This is one block of a bending spine, which joins the hips of a worn lifting frame to its shoulders. Six are stacked at a pitch of 30 mm, under an end piece with the same underside. Sizes count from the stack's middle line.

- Between blocks: 3.8 degrees forward, 2 back, 4.2 to each side, 5.5 of twist each way, with a firm stop at each.
- A 6 mm wire rope runs up the middle and holds the stack together. Its 11.1 mm end fitting must pass through. The lower fitting stays on the middle line and stands 9.3 mm up into the lowest block.
- Six 4 mm spring rods slide through, 28 mm to each side, at 8 forward, 0 and 8 back. They slant as the spine bends.
- The lowest block is held by two M4 screws, 10 back and 15 to each side.
- Rubber bands run 23 to 31 behind the middle, 16 to 28 to each side. The belt leaves 24 mm in front.
- Load: 100 N m of forward bending.
- 120 a year, used indoors.

The block needs a ball, a matching seat and slanted stop faces in one piece. At 120 a year I sinter it in PA12, which needs no tool and slides on itself.

A ball of 11 mm radius carries the next block. Round it stands a rim, cut to the angles of the four bending stops. A tooth on the tail runs in a pocket 5.5 degrees wider each way and stops the twist. The tail is 28 wide, to pass between the bands.

Forward bending presses on the rim's front, about 254 mm², centred 15.6 ahead of the middle. The rope's hole is 12 wide for the fitting, and in the ball I set it 2 back, so the taut rope lies only 1 forward. That leaves a lever of 14.6 mm: 100 N m gives 6.8 kN and 27 MPa, which PA12 bears. Below the ball a second 12 mm hole on the middle line widens the first toward the front, and gives the lower fitting its room in the lowest block.

The wings reach 35 to each side and are only 13 high. Their rod holes are hourglasses, 5.4 in the middle and 6.6 at the mouths, so that the rods can slant.

CAD program (CadQuery, mm):

```python
"""Vertebra."""

import math
import cadquery as cq

SPINE_FORWARD, SPINE_BACK, SPINE_SIDE, SPINE_TWIST = 3.8, 2, 4.2, 5.5  # in each of the six gaps: 23, 12, 25 and 33 in all
CLEARANCE = {2.5: 2.9, 3: 3.4, 4: 4.5, 5: 5.5, 6: 6.6}
VERTEBRA_H = 25
VERTEBRA_GAP = 5
VERTEBRA_BODY = ((20, 17, 6), (0, 22, 6), (-17, 22, 5), (-17, 14, 2), (-28, 14, 3))  # one half
VERTEBRA_WING, VERTEBRA_CORE, DOME_R, VERTEBRA_BOLTS = (35, 27, 13), (-24, -16), 11, ((-10, -15), (-10, 15))
RIM_BORE, TOOTH_R, TOOTH_ANGLE, TOOTH_H, POCKET_H = 23.5, (19, 27), 14, 4, 5.6  # the rim stops bending and the tooth stops twisting
ROD_Y = 28
ROD_PITCH = 8
ROD_HOLE = (5.4, 6.6)
RODS = tuple((k * ROD_PITCH, way * ROD_Y) for way in (-1, 1) for k in (-1, 0, 1))
ROPE_HOLE, ROPE_HOLE_BACK = 12, 2  # passes a terminal; it is set back in each ball, so that its front wall keeps the taut rope near the middle


def polar(radius, angle):
    return radius * math.cos(math.radians(angle)), radius * math.sin(math.radians(angle))


def both_halves(half):
    return [*half, *[(x, -y) for x, y in half[::-1]]]


def sector(radii, half, start, end):
    """A ring's sector about the vertebra's tail."""
    points = both_halves([polar(r, 180 - half) for r in radii])
    return cq.Workplane("XY", origin=(0, 0, start)).polyline(points).close().extrude(end - start)


def make_vertebra():
    reach, wide, high = VERTEBRA_WING
    top = VERTEBRA_H + VERTEBRA_GAP

    piece = cq.Workplane("XY").polyline(both_halves([(x, y) for x, y, _ in VERTEBRA_BODY])).close().extrude(top)
    for x, y, radius in VERTEBRA_BODY:
        piece = (
            piece.edges("|Z")
            .filter(lambda e: abs(e.Center().x - x) < 0.1 and abs(abs(e.Center().y) - y) < 0.1)
            .fillet(radius)
        )

    # where the next one's underside lies at each stop
    above = cq.Workplane("XY", origin=(0, 0, VERTEBRA_GAP)).box(4 * reach, 4 * reach, VERTEBRA_H, centered=(True, True, False))
    for axis, angle in (
        ((0, 1, 0), SPINE_FORWARD),
        ((0, 1, 0), -SPINE_BACK),
        ((1, 0, 0), SPINE_SIDE),
        ((1, 0, 0), -SPINE_SIDE),
    ):
        piece = piece.cut(above.rotate((0, 0, 0), axis, angle).translate((0, 0, VERTEBRA_H)))

    rim = cq.Workplane("XY", origin=(0, 0, VERTEBRA_H)).circle(RIM_BORE / 2).extrude(VERTEBRA_GAP)
    dome = cq.Workplane("XY", origin=(0, 0, VERTEBRA_H)).sphere(DOME_R, angle1=0)
    tooth = sector(TOOTH_R, TOOTH_ANGLE, VERTEBRA_H, top + TOOTH_H)
    wing = cq.Workplane("XY", origin=(0, 0, VERTEBRA_H / 2)).box(wide, 2 * reach, high).edges("|Z").fillet(6)
    piece = piece.cut(rim).union(dome).union(tooth).union(wing)

    socket = cq.Workplane("XY", origin=(0, 0, -VERTEBRA_GAP)).sphere(DOME_R + 0.03, angle1=0)
    pocket = sector((TOOTH_R[0] - 2, TOOTH_R[1] + 5), TOOTH_ANGLE + SPINE_TWIST, 0, POCKET_H)
    piece = piece.cut(socket).cut(pocket)

    rope = cq.Workplane("XY").circle(ROPE_HOLE / 2).extrude(VERTEBRA_H)
    rope_back = cq.Workplane("XY", origin=(-ROPE_HOLE_BACK, 0, 0)).circle(ROPE_HOLE / 2).extrude(VERTEBRA_H + DOME_R)
    piece = piece.cut(rope).cut(rope_back)

    core = (
        cq.Workplane("XY", origin=(sum(VERTEBRA_CORE) / 2, 0, VERTEBRA_H / 2 + 1.5))
        .box(VERTEBRA_CORE[1] - VERTEBRA_CORE[0], 2 * reach, 12)
        .edges("|Y")
        .fillet(3)
    )
    piece = piece.cut(core)

    # hourglass holes let the rods slant
    waist, mouth = ROD_HOLE[0] / 2, ROD_HOLE[1] / 2
    hourglass = (
        cq.Workplane("XZ")
        .polyline([(0, -high / 2), (mouth, -high / 2), (waist, 0), (mouth, high / 2), (0, high / 2)])
        .close()
        .revolve(360, (0, 0), (0, 1))
    )
    for x, y in RODS:
        piece = piece.cut(hourglass.translate((x, y, VERTEBRA_H / 2)))

    bolts = cq.Workplane("XY").pushPoints(VERTEBRA_BOLTS).circle(CLEARANCE[4] / 2).extrude(top)
    heads = cq.Workplane("XY").pushPoints(VERTEBRA_BOLTS).circle(8 / 2)
    low_heads = heads.extrude(4.5)
    high_heads = (
        cq.Workplane("XY", origin=(0, 0, VERTEBRA_H - 4.5))
        .pushPoints(VERTEBRA_BOLTS)
        .circle(8 / 2)
        .extrude(VERTEBRA_GAP + 4.5)
    )
    return piece.cut(bolts).cut(low_heads).cut(high_heads)


result = make_vertebra()
```
